- A crosspiece under the steel deck of a carrier, welded between two lengthwise tubes whose inner faces are 444 mm apart.
- The deck's underside lies 40 mm above the lengthwise tubes' lower faces; batteries and cables need all the room below.
- A turntable stands on the deck. At worst half its 2,200 kg, 10.8 kN, presses on one crosspiece, spread over the middle 270 mm.
- Batteries charge in the closed space below. Their gas collects right under the deck and must pass to outlets at both ends, so this part mustn't dam it.
- 180 a year.

Two demands pull against each other: a deep section for strength, and a free path for gas just where that section stands. A 40 × 40 × 3 square tube in S355 fills the height, is sawn to 444 mm and drilled through both side walls.

Four 22 mm holes at 50 mm pitch let the gas through. They sit 4 mm above the tube's axis, towards the deck where gas gathers, but away from the top and bottom walls that carry the bending.

Taken as hinged at its ends, the tube sees about 820 N m at the holes next to the middle. With some 4,000 mm³ of section modulus left there, that is 205 MPa, against 355 at yield. The deck plate welded on top helps further.

The part in build123d (millimetres):

```python
"""Deck cross tube."""

from build123d import *

SIDE_TOP = 321
TUBE, TUBE_WALL, TUBE_R = 40, 3, 5
TUBE_Z = SIDE_TOP + TUBE / 2
DECK_RAIL_Y = 242
OUTLET_D, OUTLET_Z, OUTLET_PITCH, OUTLETS = 22, 345, 50, 8  # the batteries' gas leaves through a row of 8 holes at each end of the deck; this tube has only the middle four of such a row, 15 cm2


def square_tube(w, h, wall, radius, plane):
    with BuildSketch(plane) as sketch:
        RectangleRounded(w, h, radius)
        RectangleRounded(w - 2 * wall, h - 2 * wall, radius - wall, mode=Mode.SUBTRACT)
    return sketch.sketch


INNER_OUTLETS = [OUTLET_PITCH * (k - (OUTLETS - 1) / 2) for k in range(OUTLETS)]
CROSS_OUTLETS = INNER_OUTLETS[2:-2]


def deck_tube(length):
    with BuildPart() as tube:
        extrude(square_tube(TUBE, TUBE, TUBE_WALL, TUBE_R, Plane.YZ), amount=length / 2, both=True)
    return tube.part


def outlets(places, centre_z):
    """A row of holes in the wall of a tube that lies along x, with its axis at centre_z."""
    with BuildSketch(Plane.XZ) as row:
        with Locations(*[(x, OUTLET_Z - centre_z) for x in places]):
            Circle(OUTLET_D / 2)
    return row.sketch


CROSS_TUBE_L = 2 * DECK_RAIL_Y - TUBE

with BuildPart() as tube:
    add(deck_tube(CROSS_TUBE_L))
    extrude(outlets(CROSS_OUTLETS, TUBE_Z), amount=TUBE, both=True, mode=Mode.SUBTRACT)

result = tube.part
```
